We need the first gear of a small toy gearbox, fixed on the shaft of a 130-size motor. Measured from the motor's front face, a boss 6.15 mm across stands 1.7 mm high, the 2.0 mm plain shaft reaches 10 mm, and the gearbox wall is at 7.2 mm. The gear turns inside a 7.2 mm ring, open on the side of the mesh. It drives a 36-tooth acetal wheel at 3.6:1. That wheel has module 0.5, a 20 degree pressure angle and a profile shift of -0.25; its centre is 11.55 mm away and its teeth run from 3.0 to 5.5 mm. The backlash is already taken off the wheel. The motor runs at about 9,600 rpm and can stall at 4.4 mN m. Greased, indoor use; 200,000 a year.

A ratio of 3.6 to 36 teeth means 10 teeth, few enough to be undercut. A profile shift of +0.3 thickens their roots, and the tips are cut back by 0.05 mm. The gear comes out 6.2 mm across, with a little over 0.4 mm to spare in the ring.

At stall the teeth carry 4.4/2.5 = 1.8 N over 2.5 mm of face, about 5 MPa at the root. Moulded acetal is ample, runs quietly and costs little at this size.

It is 4 mm long. Set 2 mm from the motor's face, it clears the boss by 0.3 mm and passes the wheel's teeth at both ends. The bore is 1.95 mm, a press fit on the 2 mm shaft, with a small funnel to start it. That leaves 1.05 mm of wall under the teeth. The grip should be tried at stall on the first mouldings. The sprue feeds the end face, away from the teeth.

The part in CadQuery (millimetres):

```python
"""Motor pinion.

Z = 0 is the end with the funnel, which faces the motor and stands 2 mm from its front face; Z points away from the motor.
"""

import math
import cadquery as cq

PINION_TEETH = 10
PINION_SHIFT = 0.3
MODULE = 0.5
MOTOR_PINION_LONG = 4
BORE = 1.95
LEAD_IN = 0.3


def polar(length, angle):
    return (length * math.cos(math.radians(angle)), length * math.sin(math.radians(angle)))


def gear_outline(teeth, module=MODULE, shift=PINION_SHIFT):
    """Involute teeth at 20 degrees, the first on +X, with their tips cut back."""
    pitch = module * teeth / 2
    base, tip, root = pitch * math.cos(math.radians(20)), pitch + module * (1 + shift) - 0.1 * module, pitch - module * (1.25 - shift)

    def involute(r):
        return math.tan(math.acos(base / r)) - math.acos(base / r)

    def half(r):
        return math.degrees((math.pi / 2 + 2 * shift * math.tan(math.radians(20))) / teeth + involute(pitch) - involute(r))

    middle = (base + tip) / 2
    foot = half(base)
    next_foot = 360 / teeth - foot
    outline = cq.Workplane("XY").moveTo(*polar(base, -foot))
    for k in range(teeth):
        turn = 360 * k / teeth
        outline = (
            outline.threePointArc(polar(middle, turn - half(middle)), polar(tip, turn - half(tip)))
            .lineTo(*polar(tip, turn + half(tip)))
            .threePointArc(polar(middle, turn + half(middle)), polar(base, turn + foot))
            .lineTo(*polar(root, turn + foot))
            .lineTo(*polar(root, turn + next_foot))
            .lineTo(*polar(base, turn + next_foot))
        )
    return outline.close()


result = (
    gear_outline(PINION_TEETH)
    .extrude(MOTOR_PINION_LONG)
    .faces("<Z")
    .workplane(origin=(0, 0, 0))
    .cskHole(BORE, BORE + 2 * LEAD_IN, 90)  # pressed on the motor's 2 mm shaft
)
```
